Our building blocks are moulded without their end studs, so we need a separate stud that is pushed into the block once, at the factory, and stays there.

Take the block's end face as datum. Below it the block has a round socket, 7.95 mm deep. It is 3.2 mm across at the bottom and 3.24 mm near the mouth, which has a 0.3 mm lead-in. It opens into a pocket of 2.6 × 4.3 mm, at least 4 mm deep. Above the face, the stud must slide by hand into a neighbour's groove from either of two directions at right angles. That groove has a 4.1 mm round core centred 2.3 mm below its face, a 3 mm mouth and, in some pieces, a flat floor at 2.8 mm.

Builders pull models apart hundreds of times, with up to 40 N on the stud. Nothing may stand proud on its sliding faces. Dry indoor use. We need 75,000 a year.

The stud has to grip a groove, slide many times and never leave its block. I mould it in acetal, which slides well and bends without cracking.

The head is the groove's section swept both ways, so it is square in plan and enters from either direction. It is 4.18 mm wide, 0.08 mm over the groove, with a 2.9 mm neck, and 2.7 mm high to clear the flat floor.

The shank is about 0.04 mm tight in the socket, so it does not rattle. Two barbs, 0.5 mm proud, catch in the pocket behind with 0.05 mm of play. At 40 N they bear on 2 × 2.4 × 0.5 = 2.4 mm², or 17 MPa. A 1.4 mm slit from the tip to 2 mm below the face lets the prongs close. Each has a round back, 0.55 mm from its neutral axis, and bends over the 5.3 mm between the slit's round end and the barb: 3 × 0.55 × 0.5 / 5.3² is 2.9% strain, which acetal bears for a single push.

The gate lies 0.5 mm deep in a slot across the top of the head, so its stub cannot scrape the groove.

CAD program (CadQuery, mm):

```python
"""Block stud. A stud on a split shank, which is tight in the block and catches there with two barbs."""

import cadquery as cq

GRID = 15
HALF = GRID / 2
GATE_SINK = 0.5  # gates on sliding faces lie so deep in a pocket
GROOVE_D = 4.1  # takes the system's 4 mm axles; grooves are parallel, so that studs grip all along
GROOVE_SINK = 2.3
GRIP = 0.08  # interference of studs; groove cores and stud cavities are fitted to 0.03 on the first shots
STUD_D = GROOVE_D + GRIP
STUD_NECK = 2.9
STUD_H = 2.7
ANCHOR_D, ANCHOR_L, ANCHOR_SOLID, ANCHOR_TIP = 3.2, 8, 2, 1.5
ANCHOR_W, ANCHOR_SLIT, ANCHOR_BARB = 2.4, 1.4, 0.5


def turned(*outline):
    """A body of revolution about z through points (radius, height)."""
    return cq.Workplane("XZ").polyline(outline).close().revolve(360, (0, 0, 0), (0, 1, 0))


def stud():
    """The square stud, which slides into a groove either way."""
    section = (
        cq.Sketch()
        .push([(0, GROOVE_SINK)])
        .circle(STUD_D / 2)
        .reset()
        .push([(0, GROOVE_SINK / 2)])
        .rect(STUD_NECK, GROOVE_SINK)
        .reset()
        .rect(GRID, 2 * STUD_H, mode="i")
        .clean()
        .reset()
        .vertices(">Y")
        .chamfer(0.3)
        .reset()
    )
    along_x = cq.Workplane("YZ").placeSketch(section).extrude(HALF, both=True)
    along_y = cq.Workplane("XZ").placeSketch(section).extrude(HALF, both=True)
    return along_x.intersect(along_y)


r, tip = ANCHOR_D / 2, -ANCHOR_L - ANCHOR_TIP
barb = r + ANCHOR_BARB

gate_pocket = cq.Workplane(origin=(0, 0, STUD_H - GATE_SINK)).box(GRID, 1.8, 1, centered=(True, True, False))
shank = turned((0, 0), (STUD_NECK / 2, 0), (r + GRIP / 2, -0.3), (r + 0.02, 0.8 - ANCHOR_L), (r - 0.3, 0.4 - ANCHOR_L), (0, 0.4 - ANCHOR_L))
barbs = (
    cq.Workplane("YZ")
    .polyline([(0, tip), (r - 0.2, tip), (barb, -ANCHOR_L - 0.4), (barb, -ANCHOR_L), (r, -ANCHOR_L), (r, 1 - ANCHOR_L), (0, 1 - ANCHOR_L)])
    .mirrorY()
    .extrude(ANCHOR_W / 2, both=True)
)
around_tip = (
    cq.Workplane(origin=(0, 0, -ANCHOR_L))
    .circle(HALF)
    .slot2D(2 * barb, ANCHOR_D, 90)
    .extrude(-ANCHOR_TIP)
)
around_shank = cq.Workplane(origin=(0, 0, -ANCHOR_L)).circle(HALF).circle(r + GRIP / 2).extrude(1)
slit = (
    cq.Workplane("YZ", origin=(0, 0, tip))
    .slot2D(-2 * (tip + ANCHOR_SOLID), ANCHOR_SLIT, 90)
    .extrude(r + 1, both=True)
)

result = (
    stud()
    .cut(gate_pocket)
    .union(shank)
    .union(barbs)
    .cut(around_tip)
    .cut(around_shank)
    .cut(slit)
)
```
